- Closes the top of a console drawer behind its folding screen and covers the two hinges.
- Datum: x from mid-plane, y back and z up from the hinge axis.
- Tray's rear wall: outer face at y 34.2, top at z 9; M3 threads at x 0 and ±110, z 0.
- Screen, closed: top at z 12.8, 402 wide. Its middle tongue, x ±131, runs from y -24 to 11.5, and its rear edge sweeps a radius of 17.2 about the axis. The screen opens 110° to its stop.
- Hinge parts: x ±155 to ±189.5, up to z 10; the outermost 4.8 mm is a post, up to z 11.4. Arms swing outside them from x ±192.2.
- An upstand in front of each hinge ends at y -6.5, z 12.
- Fixed frame on both sides: x ±203. Behind, with the drawer home, frame and cover start at y 36. Nothing above z 13.6.
- Only the press of a hand as load; dry room.
- 3,000 a year.

Most of the shape follows from what swings past it. A single bend in 1.21 mm steel gives a rear flange that lies on the tray's wall and a top strip level with the closed screen, at z 12.8.

The strip starts at y 19. Its lower front corner is 22 mm from the axis, so the 17.2 mm sweep of the tongue's rear edge passes with 5 mm to spare. The upper front corner is the tight one: with the screen open to its stop at 110°, the tongue's back leans to within 0.7 mm of it, so the strip must not start further forward.

Over each hinge a finger runs forward to y -5.5, from x 132.5 to 189.5. That leaves 1.5 mm to the tongue's side and 2.7 mm to the swinging arm. The finger's underside is 0.2 mm above the hinge's post, so a hand that presses on its outer end is soon stopped. Further in, the hinge lies 1.6 mm or more below, and the sheet's own stiffness has to hold: 50 N spread along the front edge, 40 mm from the flange, bends a 57 mm width by some 0.6 mm if the flange stands firm. But the nearest screw is 22 mm inward of the finger, and over that length the same load twists strip and flange by some 0.03 rad, which adds about 1.1 mm at the front edge. The post takes part of this, least at the finger's inner end.

Three countersunk M3 screws hold the flange. Their seats go 0.8 mm into the sheet, two thirds of it. The piece is laser cut, bent and powder coated.

The part in CadQuery (millimetres):

```python
"""Cowl. The top behind the lid, with a finger over each hinge. The hinge axis is at y 373, z 30 here."""

import cadquery as cq

SIDES = (1, -1)

T, T_CHANNEL, T_HINGE, T_STOP = 1.21, 1.52, 4.76, 12.7
RADIUS = 1.2
HALF = 224
TOP = 42.8
SLIDE_W = 12.7
SPACER = 6.35
WALL_X = HALF - T_CHANNEL - SPACER - SLIDE_W
TRAY_REAR = 407.2
COWL_SCREWS = [(x, TRAY_REAR + T, 30) for x in (-110, 0, 110)]
AXIS_Y = 373
T_WASHER = 2.66
POST_X = WALL_X - T - T_STOP
ARM_X = POST_X + T_HINGE + T_WASHER
COWL_X = 132.5
COWL_STRIP = 392
BRACKET_X = ARM_X + T_CHANNEL
BEZEL_X = BRACKET_X + T
LID_X = BEZEL_X + 0.3 + T


def block(x, y, z):
    """A box between three pairs of bounds."""
    size = [abs(b - a) for a, b in (x, y, z)]
    return cq.Workplane("XY").box(*size).translate((sum(x) / 2, sum(y) / 2, sum(z) / 2))


def countersinks(body, places, m):
    """Seats for small-head flush screws of thread m."""
    for place in places:
        seat = cq.Workplane("ZX", origin=place)
        body = body.copyWorkplane(seat).pushPoints([(0, 0)]).cskHole(m + 0.4, m + 2, 90, depth=3)
    return body


cowl = (
    cq.Workplane("YZ")
    .moveTo(TRAY_REAR + T, 24)
    .lineTo(TRAY_REAR + T, TOP - T - RADIUS)
    .tangentArcPoint((TRAY_REAR - RADIUS, TOP), relative=False)
    .lineTo(COWL_STRIP, TOP)
    .lineTo(COWL_STRIP, TOP - T)
    .lineTo(TRAY_REAR - RADIUS, TOP - T)
    .tangentArcPoint((TRAY_REAR, TOP - T - RADIUS), relative=False)
    .lineTo(TRAY_REAR, 24)
    .close()
    .extrude(LID_X, both=True)
)
for s in SIDES:
    cowl = cowl.union(block((s * COWL_X, s * POST_X), (AXIS_Y - 5.5, COWL_STRIP), (TOP - T, TOP)))

result = countersinks(cowl, COWL_SCREWS, 3)
```
